A robot's laser scanner, 76 mm in diameter and 115 mm ahead of the body's axis, looks out of a slot all round the body. We need the front piece of the slot's floor: its top lies level with the slot's lower lip, whose inner edge has a radius of 179.8 mm, and it stands on two 20 mm posts with M3 threads at x ±75, 135 mm ahead of the axis. A rear piece covers the rest and stays in place when the scanner is taken out forward, which is done with the front skirt and its half of the lip removed. Only dust and a cleaning cloth load it. Yearly need: 300.

The scanner has to leave forward, so the floor parts across the scanner's centre: this piece ends 115.5 mm ahead of the axis, half a millimetre short of that line. Once the front skirt is off and the posts are released, this piece slides out with them and opens the way.

It is flat ABS, 3 mm thick, cut by a router in one pass; a laser would melt the edges and give off poisonous fumes. Nothing needs forming and no tool is paid for.

The outer edge has a radius of 179 mm, 0.8 mm inside the lip. A half-round cut of 78 mm diameter leaves 1 mm round the scanner. In front of it the sheet is still 25 mm wide, enough to join both sides for a part that carries nothing. The two 3.4 mm holes lie about 20 mm or more from the edges.

CAD program (build123d, mm):

```python
"""Front deck cover."""

from build123d import *

SEAM = 0.5  # each cover stops this short of its seam
CLEAR = {3: 3.4, 4: 4.5, 5: 5.5, 6: 6.6}
COVER_R, COVER_T = 179, 3
FRONT_COVER_POSTS = [(-75, -135), (75, -135)]
SCANNER_Y = -115
SCANNER_D = 76


def drill(d, points):
    """Round holes in the sketch in hand."""
    with Locations(*points):
        Circle(d / 2, mode=Mode.SUBTRACT)


def cover_half(side):
    """The floor of the laser slot parts at the scanner: the front piece (-1) slides out on its posts and frees it, the rear piece (1) stays."""
    with BuildSketch() as sketch:
        Circle(COVER_R)
        drill(SCANNER_D + 2, [(0, SCANNER_Y)])
        with Locations((0, SCANNER_Y + side * (SEAM + COVER_R))):
            Rectangle(3 * COVER_R, 2 * COVER_R, mode=Mode.INTERSECT)
    return sketch.sketch


with BuildPart() as part:
    with BuildSketch():
        add(cover_half(-1))
        drill(CLEAR[3], FRONT_COVER_POSTS)
    extrude(amount=COVER_T)

result = part.part
```
